This is the front half of a toy robot's hips, 100,000 a year; with a rear half it closes on a vertical plane round the block that carries both legs, and helps to hold that block when a foot 155 mm below the hip is pulled with 70 N. Heights are from the floor and depths forward from that plane: the block's ends are 59.4 mm apart, 9 mm deep and 147.3 to 170 mm high, the thighs turn 30 mm either side of the middle, and the torso ends at 190 mm with a T-shaped key, 12 mm deep, whose neck is 24 mm wide and whose 30 mm wide ears start at 187.55 mm. A sensor board with two holes 36.6 mm apart at 172 mm height sits at 18.5 mm depth, and looks out through round windows of 6.2, 7.4 and 6.2 mm at 9.4 mm pitch at the same height. Between its ends the block is 53.6 mm wide, 12 mm deep and 145 to 173 mm high, with a screw ear near the middle that reaches 19.2 mm deep. The rear half's three screws sit 182.6 mm high at 28 mm either side of the middle, and 139.5 mm high in the middle.

Holding the leg block and hanging from the torso are the two real jobs; the rest is cover. A white ABS half shell with a 2 mm wall does both, moulded with its rim on the closing plane.

Each side wall has a cut-out 9.15 mm deep, which narrows to 0.05 mm of play above and below the block's end, so the block can hardly rock once the rear half is on. The top edge has a notch 24.4 mm wide for the key's neck. The wall beside it lies 0.25 mm above the ears, which ties hips and torso together without a screw of their own.

Three 4.8 mm bosses take screws from behind, and their tips enter the rear half by 0.8 mm to line the two up. Two posts carry the sensor board. The window holes are 0.1 mm over size. The raised shield on the front stands 1.8 mm proud and is cut back to 1.1 mm round the windows. The hip plates low on the front stand 0.9 mm proud. With a plain room behind them the wall would be 3.8 mm at the shield and 2.9 mm at the hip plates, cool about 3.6 and 2.1 times as long as 2 mm, and might sink or warp. So both are cored from behind to a 2 mm wall. The cores stop 2 to 4 mm within the outlines. Where the front slopes, the bevelled edges still reach in over them, and the wall thins to about 1.2 mm at the sides of the hip plates: ABS fills that, but the shell is weaker there. Above 166 mm height the shield has no core, because the strip that fills the windows is glued to the wall there and the board's posts stand beside it: the wall is 3.1 mm round the windows and 3.8 mm at the posts, cools about 2.4 and 3.6 times as long, and may still sink. So may the shield's tip round the lowest screw boss, at 2.9 mm.

CAD program (CadQuery, mm):

```python
"""Pelvis front, built on its closing plane: X runs across, Y is the height above the floor and Z the depth forward."""

import math
import cadquery as cq

WALL = 2
DRAFT = 1
PIN_DRAFT = 0.6  # bosses, ribs and bores
PLAY = 0.2  # between mouldings
FAR = 60  # beyond the deepest shell
PILOT_D, PILOT_DEEP = 1.8, 18
BOSS_D, SPIGOT_H = 4.8, 0.8  # the boss's tip is the pilot that locates the other half
ROUND_BOW = ((1, 0), (1, 0.45), (0.765, 0.9), (0.295, 1.2))  # control points of a quarter ellipse
SECTIONS = 20
BEVEL, BEVEL_STEP = 38, 11  # the edge of an armour plate


def both(half):
    """A symmetric outline from its +X half."""
    return [*half, *((-x, y) for x, y in reversed(half) if x)]


def pairs(spots):
    return [(side * x, y) for x, y in spots for side in (1, -1)]


def oblong(x0, x1, y0, y1):
    return [(x0, y0), (x1, y0), (x1, y1), (x0, y1)]


def centred(rows):
    return [(height, -half, half, depth, full) for height, half, depth, full in rows]


WAIST_Z = 190
WAIST_KEY = 12
BELT_Z, PELVIS_HALF, PELVIS_MID = 175.5, 29.3, 169
BELT_ROWS = centred([(BELT_Z, 39.5, 35.5, 0.35), (185, 40, 36, 0.35), (WAIST_Z - PLAY, 37, 33.5, 0.35)])
BELT_LIP, BELT_LIP_PROUD = (183.4, 185.3), 0.5
CROTCH_ROWS = centred([(-34, 26, 22, 0.15), (-17, 34.5, 31.5, 0.15), (0, 37, 34, 0.15), (17, 34.5, 31.5, 0.15), (34, 26, 22, 0.15)])
SHIELD = both([(0, 133), (3, 134), (14, 153), (22, 174), (22, 180), (0, 180)])
HIP_PLATES = both([(0, 128), (28, 128), (28, 153), (15, 148), (0, 146)])
SENSOR_FIELD = both([(0, 163), (12.5, 163), (17, 175.2), (0, 175.2)])
# Cores behind the plates, as (outline, how far the plate stands proud): the shield, its cut-back part below the windows, the hip plates
PLATE_CORES = [(both([(3.6, 142), (11, 153), (15, 162)]), 1.8), (both([(12, 157), (16.3, 166)]), 1.1), (both([(26, 128), (26, 150), (15.5, 146), (0, 144)]), 0.9)]
SENSOR_Z = 172
SENSORS = [((-9.4, SENSOR_Z), 6.2), ((0, SENSOR_Z), 7.4), ((9.4, SENSOR_Z), 6.2)]  # place and diameter
SENSOR_WINDOW_SEAT = 28.4
SENSOR_SEAT = 18.5
SENSOR_POSTS = pairs([(18.3, SENSOR_Z)])
PELVIS_SCREWS = [*pairs([(28, 182.6)]), (0, 139.5)]
BLOCK_HALF = 26.8
BLOCK_SEAT = [(-9, 147.3), (16, 147.3), (24.6, 153.5), (24.6, 170), (-9, 170)]


def tan(angle):
    return math.tan(math.radians(angle))


def inset(points, t):
    """The polygon with every side moved in by t."""
    ring = [cq.Vector(*p) for p in points]
    turn = math.copysign(1, sum(a.cross(b).z for a, b in zip(ring, ring[1:] + ring[:1])))
    normals = [cq.Vector(0, 0, turn).cross(b - a).normalized() for a, b in zip(ring, ring[1:] + ring[:1])]
    return [p + (m + n) * (t / (1 + m.dot(n))) for p, m, n in zip(ring, normals[-1:] + normals, normals)]


def foot_of(t):
    """A room reaches a little past the parting plane."""
    return -0.5 if t > 0 else 0


def block(points, top, t=0, base=-1, draft=DRAFT):
    """A drafted pad on an outline, less t all round."""
    rims = []
    for z in (base, top - t):
        lean = t + (z - max(base, 0)) * tan(draft)
        rims.append(cq.Wire.makePolygon([p + cq.Vector(0, 0, z) for p in inset(points, lean)], close=True))
    return cq.Solid.makeLoft(rims, True)


def peg(at, d, z0, z1, draft=0):
    """A round pin along Z, d across at z0; with draft it narrows toward z1."""
    length = z1 - z0
    if draft:
        pin = cq.Solid.makeCone(d / 2, d / 2 - length * tan(draft), length)
    else:
        pin = cq.Solid.makeCylinder(d / 2, length)
    return pin.moved(cq.Location(cq.Plane((*at, z0), (0.6, 0.8, 0), (0, 0, 1))))


def row_at(rows, s):
    """The row at s, on curves through the given rows that never overshoot them."""
    rates = [[(v - u) / (b[0] - a[0]) for u, v in zip(a, b)] for a, b in zip(rows, rows[1:])]
    slopes = [rates[0], *([2 * p * q / (p + q) if p * q > 0 else 0 for p, q in zip(a, b)] for a, b in zip(rates, rates[1:])), rates[-1]]
    k = sum(s > row[0] for row in rows[1:-1])
    step = rows[k + 1][0] - rows[k][0]
    f = (s - rows[k][0]) / step
    return [(1 + 2 * f) * (1 - f) ** 2 * a + f * (1 - f) ** 2 * step * p + f * f * (3 - 2 * f) * b + f * f * (f - 1) * step * q
            for a, b, p, q in zip(rows[k], rows[k + 1], slopes[k], slopes[k + 1])]


def bow(s, x0, x1, depth, full, tilt):
    """One section of a hull: an arch from x0 to x1; full is 0 for an ellipse and 1 for nearly square."""
    quarter = [(u + (1 - u) * full, v + (1.2 - v) * full * bool(v)) for u, v in ROUND_BOW]
    crown = sum(math.comb(7, k) * v for k, (u, v) in enumerate(quarter)) / 64
    points = []
    for u, v in both(quarter):
        rise = (depth + 1) * v / crown
        points.append(cq.Vector((x0 + x1) / 2 + u * ((x1 - x0) / 2 - (rise - 1) * tan(DRAFT)), s + (rise - 1) * tilt, rise - 1))
    return cq.Wire.assembleEdges([cq.Edge.makeBezier(points), cq.Edge.makeLine(points[-1], points[0])])


def hull(rows, t=0, ruled=False):
    """A smooth half body along Y through rows (y, x0, x1, depth, full), less t all round, with drafted ends."""
    first, last = rows[0][0] + max(t, 0), rows[-1][0] - max(t, 0)
    stations = [first, *(row[0] for row in rows[1:-1]), last] if ruled else [first + (last - first) * k / (SECTIONS - 1) for k in range(SECTIONS)]
    sections = []
    for s in stations:
        (_, x0, x1, depth, full), before, after = row_at(rows, s), row_at(rows, s - 0.5), row_at(rows, s + 0.5)
        less = [t * min(math.hypot(1, b - a), 2) for a, b in zip(before, after)]
        tilt = tan(DRAFT) * (first + last - 2 * s) / (last - first)
        sections.append(bow(s, x0 + less[1], x1 - less[2], depth - less[3], full, tilt))
    # what lies on the mould's side of the parting plane
    upper = cq.Solid.makeBox(200, 300, FAR, cq.Vector(-100, -100, foot_of(t)))
    return cq.Solid.makeLoft(sections, ruled).intersect(upper)


def height_of(body, at):
    line = cq.Edge.makeLine(cq.Vector(*at, -2), cq.Vector(*at, FAR))
    return max((v.Z for v in line.intersect(body).Vertices()), default=0)


def bevelled(outline, body, proud):
    """A drafted prism on an outline, whose sides lean in where they rise out of a body."""
    points = []
    for a, b in zip(outline, outline[1:] + outline[:1]):
        steps = math.ceil(math.dist(a, b) / BEVEL_STEP)
        points += [(a[0] + (b[0] - a[0]) * k / steps, a[1] + (b[1] - a[1]) * k / steps) for k in range(steps)]
    edges = []
    for at, inside in zip(points, inset(points, 1)):
        height, inward = height_of(body, at), inside - cq.Vector(*at)
        low, high, lean = max(height, 8) - 1.5, max(height, 8) + proud + 1.5, tan(BEVEL if height > 8 else DRAFT)
        foot, top = -1.5 * lean, (proud + 1.5) * lean
        edges.append([cq.Vector(*at, z) + inward * offset for z, offset in ((-2, foot - low * tan(DRAFT)), (low, foot), (high, top), (FAR, top + (FAR - high) * tan(DRAFT)))])
    return cq.Solid.makeLoft([cq.Wire.makePolygon(level, close=True) for level in zip(*edges)], True)


def panel(rows, proud, outline, place):
    """An armour plate that stands proud of a hull within an outline, with a bevelled edge."""
    return hull(rows, -proud).moved(place).intersect(bevelled(outline, hull(rows).moved(place), proud))


def bosses(spots, tip=-1):
    """Screw bosses, which stand in a shell's room and grow toward its wall."""
    return [peg(at, BOSS_D, tip, FAR, -PIN_DRAFT) for at in spots]


def spigots(spots):
    """The tips of the bosses, which enter the other half."""
    r = BOSS_D / 2 - 0.1
    tip = (
        cq.Workplane("XZ")
        .polyline([(0, -SPIGOT_H), (r - 0.3, -SPIGOT_H), (r, 0.3 - SPIGOT_H), (r, 0), (0, 0)])
        .close()
        .revolve(360, (0, 0, 0), (0, 1, 0))
    )
    return [tip.translate((*at, 0)).val() for at in spots]


def pilots(spots, room, tip=-SPIGOT_H):
    """Blind holes for tapping screws, cored down to the wall but no deeper than PILOT_DEEP."""
    return [peg(at, PILOT_D + 0.1, tip - 0.1, min(height_of(room, at) - 0.6, tip + PILOT_DEEP), PIN_DRAFT) for at in spots]


def pelvis_skin(t):
    lying = cq.Location(cq.Vector(0, PELVIS_MID, 0), cq.Vector(0, 0, 1), 90)
    sides = block(oblong(-PELVIS_HALF, PELVIS_HALF, 120, 183 + t), FAR, t, draft=PIN_DRAFT)
    belt = hull(BELT_ROWS, t, ruled=True)
    bodies = [hull(CROTCH_ROWS, t).moved(lying).intersect(sides)]
    if t:  # the room follows the plates, so that the wall stays even
        bodies += [hull(CROTCH_ROWS, t - proud).moved(lying).intersect(block(outline, FAR)) for outline, proud in PLATE_CORES]
        return belt.fuse(*bodies).clean()
    bodies += [panel(CROTCH_ROWS, 1.8, SHIELD, lying), panel(CROTCH_ROWS, 0.9, HIP_PLATES, lying)]
    _, x0, x1, depth, full = BELT_ROWS[1]
    bodies.append(hull([(z, x0 - BELT_LIP_PROUD, x1 + BELT_LIP_PROUD, depth + BELT_LIP_PROUD, full) for z in BELT_LIP], ruled=True))
    field = block(SENSOR_FIELD, FAR, base=20, draft=0).cut(hull(CROTCH_ROWS, -1.1).moved(lying))
    return belt.fuse(*bodies).clean().cut(field).clean()


def pelvis_openings():
    back = -min(y for y, _ in BLOCK_SEAT)
    low, high = min(z for _, z in BLOCK_SEAT), max(z for _, z in BLOCK_SEAT)
    seat = (
        cq.Workplane("YZ", origin=(BLOCK_HALF - 1, 0, 0))
        .polyline([(low - 0.3, -2), (low - 0.05, back + 0.15), (high + 0.05, back + 0.15), (high + 0.3, -2)])
        .close()
        .extrude(6)
        .val()
    )
    key = block(oblong(-WAIST_KEY - PLAY, WAIST_KEY + PLAY, WAIST_Z - 4, WAIST_Z + 2), WAIST_KEY + 0.1, base=-2)
    return [key, seat, seat.mirror("YZ")]


room = pelvis_skin(WALL)
hollow = room.cut(*bosses(PELVIS_SCREWS), *bosses(SENSOR_POSTS, SENSOR_SEAT)).clean()
cover = pelvis_skin(0).cut(hollow).clean()
cover = cover.fuse(*spigots(PELVIS_SCREWS)).clean()
cover = cover.cut(*pilots(PELVIS_SCREWS, room), *pelvis_openings()).clean()
cover = cover.cut(
    *pilots(SENSOR_POSTS, room, SENSOR_SEAT),
    *(peg(at, d + 0.1, SENSOR_WINDOW_SEAT, FAR) for at, d in SENSORS),
).clean()

result = cq.Workplane(obj=cover)
```
